A ball end finishes each of the two arms that carry a desk lamp's shade, and takes the screw on which the shade turns. Datum: the ball's centre; the pivot axis points from it toward the lamp's middle.

- Arm: tube of 13 mm outside diameter, square to the pivot axis, ending 3 mm past the datum. Its wall has a 9 mm wide notch on the pivot axis, toward the lamp's middle and open at the tube's end, for the wires. Permanent joint.
- Pivot screw: M10 x 1, along the pivot axis. It enters by 7.5 mm and is tightened to 2 N m.
- It draws a decorative disc with a 10.2 mm bore against this piece, at 17 mm from the datum.
- On one of the two, a 5 mm sleeve with mains wires comes through the arm and turns into the hollow screw.
- Load: 50 N down, 30 mm from the datum along the pivot axis.
- In full view, polishable brass look.
- 6,000 a year, two per lamp.

The piece needs a true thread, a square face and a cross socket in very little metal. It is turned from C360 brass bar, with the socket drilled afterwards.

The ball is 18 mm across, which leaves about 2.4 mm beside the 13.1 mm arm socket. The socket's full diameter ends 3 mm past the centre, where the tube stops. A beaded neck leads to a foot 14.4 mm across, wide enough to seat the disc round its 10.2 mm bore.

A 9 mm hole runs from the foot to the ball's centre and opens into the socket, so the wires can turn the corner. Its first 9.5 mm are tapped, 2 mm more than the screw enters.

The neck is thinnest outside the thread, with 1.1 mm of wall. The load bends it with 50 N x 22.5 mm / 98 mm3 = 11.5 MPa, and tightening adds about 26 MPa, which the brass bears easily. Edges in the wire way are deburred before the arm is brazed in.

CAD program (FreeCAD, mm):

```python
"""Ball."""

from math import radians, sqrt, tan

import FreeCAD as App
import Part
from FreeCAD import Vector

LAMP_THREAD = 10
PITCH = 1
TAP_DRILL = LAMP_THREAD - PITCH
BRAZE_GAP = 0.1  # on the diameter
DRILL_POINT = 118
ARM_D = 13
ARM_PAST = 3
BALL_D, BALL_L, BALL_NECK = 18, 17, 6.1
BALL_TAP = 9.5


def point_height(d):
    return d / 2 / tan(radians(DRILL_POINT / 2))


def drilled(d, depth):
    """What a twist drill takes away, from z = 0 down."""
    h = point_height(d)
    shank = Part.makeCylinder(d / 2, depth, Vector(0, 0, -depth))
    point = Part.makeCone(0, d / 2, h, Vector(0, 0, -depth - h))
    return shank.fuse(point)


def line(start, end):
    return Part.LineSegment(start, end).toShape()


def radius_arc(start, end, radius):
    """The short arc in XZ; going up, it bulges outwards if radius < 0."""
    chord = end - start
    sag = abs(radius) - sqrt(radius**2 - chord.Length**2 / 4)
    if radius < 0:
        sag = -sag
    side = Vector(-chord.z, 0, chord.x).normalize()
    middle = (start + end) * 0.5 + side * sag
    return Part.Arc(start, middle, end).toShape()


bottom = Vector(0, 0, -BALL_D / 2)
neck = Vector(BALL_NECK, 0, sqrt(BALL_D**2 / 4 - BALL_NECK**2))
bead_low = Vector(BALL_NECK, 0, 9)
bead_high = Vector(BALL_NECK, 0, 12.4)
flare = Vector(BALL_NECK, 0, 13)
rim = Vector(7.2, 0, BALL_L)
top = Vector(0, 0, BALL_L)

profile = Part.Wire([
    radius_arc(bottom, neck, -BALL_D / 2),
    line(neck, bead_low),
    radius_arc(bead_low, bead_high, -2.4),
    line(bead_high, flare),
    radius_arc(flare, rim, 8),
    line(rim, top),
    line(top, bottom),
])
ball = Part.Face(profile).revolve(Vector(0, 0, 0), Vector(0, 0, 1), 360)

thread = Part.makeCylinder(LAMP_THREAD / 2, BALL_TAP, Vector(0, 0, BALL_L - BALL_TAP))

# socket for the arm
socket = drilled(ARM_D + BRAZE_GAP, BALL_D + ARM_PAST)
socket.rotate(Vector(0, 0, 0), Vector(1, 0, 0), -90)
socket.translate(Vector(0, BALL_D, 0))

tap_hole = drilled(TAP_DRILL, BALL_L)
tap_hole.translate(Vector(0, 0, BALL_L))

result = ball.cut(tap_hole).cut(thread).cut(socket)
Part.show(result)
```
